A screwdriver's torque readout is to stand above the operator's screen on a robot. Design what holds it to the screen's housing; 120 a year. Datum: the housing's back face, at mid-height.

- Housing: flat aluminium back, 3 mm thick, open inside for nuts; its top edge is 105 mm up.
- Readout: back centre 180 mm up and 36 mm in front of the housing's back plane, leaning forward 35 degrees from that plane. Two M4 threads, 20 mm apart, level with its centre.
- A hand pushes the readout: 91 N away from the housing's back and 42 N upward along it. No lasting bend is allowed.
- A lead runs up beside it.

The readout needs one arm that rises behind the housing and leans forward over it. A single strap with one fold does that; it is laser-cut and bent, with no weld.

The strap is 34 x 4 mm. Its foot lies flat on the housing's back and is held by two M4 screws 75 mm up. At 128 mm, above the housing's edge, it bends forward by 35 degrees and runs on to the readout's two threads.

The foot's hole line is the weakest place. There the push gives 91 x 105 + 42 x 38 = 11,150 N mm. Two 4.5 mm holes leave 25 mm of width, a section modulus of 67 mm³, so the stress is 166 MPa. Soft sheet steel could yield at that, so I take S355, which leaves a factor of two. The inside bend radius is 4 mm, equal to the thickness. A powder coat protects it.

CAD program (build123d, mm):

```python
"""Display bracket."""

import math
from build123d import *

BACK = (0, 1, 0)
CUT = Mode.SUBTRACT


def pm(half, middle=0):
    return (middle - half, middle + half)


def grid(first, second):
    return [(a, b) for a in first for b in second]


CLEAR = {3: 3.4, 4: 4.5, 5: 5.5, 6: 6.6, 8: 9}
BOX_TILT = 25
DISPLAY_KNEE = 128
DISPLAY_UP = 63
DISPLAY_LEAN = 10
DISPLAY_FOOT_HOLES, DISPLAY_HOLES, STRAP_W, STRAP_T = grid(pm(10), (75,)), grid(pm(10), (0,)), 34, 4
DISPLAY = Pos(0, 0, DISPLAY_KNEE) * Rot(BOX_TILT + DISPLAY_LEAN, 0, 0) * Pos(0, 0, DISPLAY_UP)  # from its bracket's origin


def on(way, level, points=((0, 0),)):
    """Places on the face that looks along way at that level; points give the two other coordinates."""
    k = [abs(v) for v in way].index(1)
    return [Location(Plane((*p[:k], level, *p[k:]), z_dir=way)) for p in points]


def drill(spots, d, depth):
    with Locations(*spots):
        Cylinder(d / 2, depth, align=(Align.CENTER, Align.CENTER, Align.MAX), mode=CUT)


def folded(middle, thickness, radius):
    """The section of a bent sheet, from the corners of its middle line and the inside radius."""
    with BuildSketch() as section:
        with BuildLine():
            FilletPolyline(*middle, radius=radius + thickness / 2)
            offset(amount=thickness / 2)
        make_face()
        for end, near in ((middle[0], middle[1]), (middle[-1], middle[-2])):
            with Locations(Pos(*end) * Rot(0, 0, math.degrees(math.atan2(end[1] - near[1], end[0] - near[0])))):
                Rectangle(thickness, 2 * thickness, align=(Align.MIN, Align.CENTER), mode=CUT)
    return section.sketch


DISPLAY_TIP = (DISPLAY * Pos(0, STRAP_T / 2, 15)).position
DISPLAY_FOLD = [(STRAP_T / 2, 45), (STRAP_T / 2, DISPLAY_KNEE + STRAP_T / 2 * math.tan(math.radians(BOX_TILT + DISPLAY_LEAN) / 2)), (DISPLAY_TIP.Y, DISPLAY_TIP.Z)]

with BuildPart() as bracket:
    extrude(Plane.YZ * folded(DISPLAY_FOLD, STRAP_T, STRAP_T), amount=STRAP_W / 2, both=True)
    drill(on(BACK, STRAP_T, DISPLAY_FOOT_HOLES) + [DISPLAY * spot for spot in on(BACK, STRAP_T, DISPLAY_HOLES)], CLEAR[4], STRAP_T)

result = bracket.part
```
